A contactless card reader, 100 mm wide, 90 mm high and 22 mm deep, stands upright on a metal plate inside a kiosk. Pegs under it fix its position; what's missing is something to hold it down. From the middle of its base, the plate offers M4 threads 63 mm to either side and extends 72 mm each way. A foam pad, 90 by 14 by 4 mm, lies on top of the reader and should end up squeezed to 2.7 mm. The reader's antenna works through its front face and must not be disturbed. The kiosk stands in an office, and 100 are built a year.

A strap of metal over the reader would close a loop with the plate and short the antenna's field, so the clamp is plastic. PETG is tough enough for a part that stays under load from the foam.

It is a bridge, 14 mm wide like the pad. The opening is 101 mm wide, 0.5 mm clear on each side, and 92.7 mm high: the reader's 90 mm plus the pad at 2.7 mm. The screws pull the feet flat on the plate, so the opening sets the squeeze, whatever the torque.

The legs and feet are 5 mm thick. The bridge is 10 mm deep, eight times as stiff as at 5 mm, so that it presses along the whole pad. The holes are 5 mm for M4, which forgives the print's shrinkage. It is printed on its side, with the beads running round the bridge and not across it.

The part in FreeCAD (millimetres):

```python
"""Reader clamp. A bridge over the reader and its foam pad. It is plastic, since a metal loop would short the reader's antenna."""

import FreeCAD as App
import Part
from FreeCAD import Vector

CLEAR = {3: 3.4, 4: 4.5, 5: 5.5, 8: 9}
PLATE_R = 4
PAD_SQUEEZED = 2.7
CARD_READER = (100, 22, 90)
READER_PLATE_W = 144
READER_CLAMP_W = 14
READER_SCREW_X = 63
READER_CLAMP_T, READER_BRIDGE_T = 5, 10

span, height, t = CARD_READER[0] + 1, CARD_READER[2] + PAD_SQUEEZED, READER_CLAMP_T


def block(width, tall):
    """A box across the clamp's full depth, centred on x and y, standing on z = 0."""
    return Part.makeBox(width, READER_CLAMP_W, tall, Vector(-width / 2, -READER_CLAMP_W / 2, 0))


def cross_edges(shape, z):
    """The edges along y at height z."""
    return [e for e in shape.Edges
            if abs(e.CenterOfMass.y) < 1e-4 and abs(e.CenterOfMass.z - z) < 1e-4]


part = block(READER_PLATE_W - PLATE_R, t).fuse(block(span + 2 * t, height + READER_BRIDGE_T)).removeSplitter()
part = part.makeFillet(t, cross_edges(part, height + READER_BRIDGE_T))
part = part.makeFillet(2, cross_edges(part, t))
part = part.cut(block(span, height))
for x in (-READER_SCREW_X, READER_SCREW_X):
    part = part.cut(Part.makeCylinder(CLEAR[4] / 2 + 0.25, t + 2, Vector(x, 0, -1)))

result = part
Part.show(result)
```
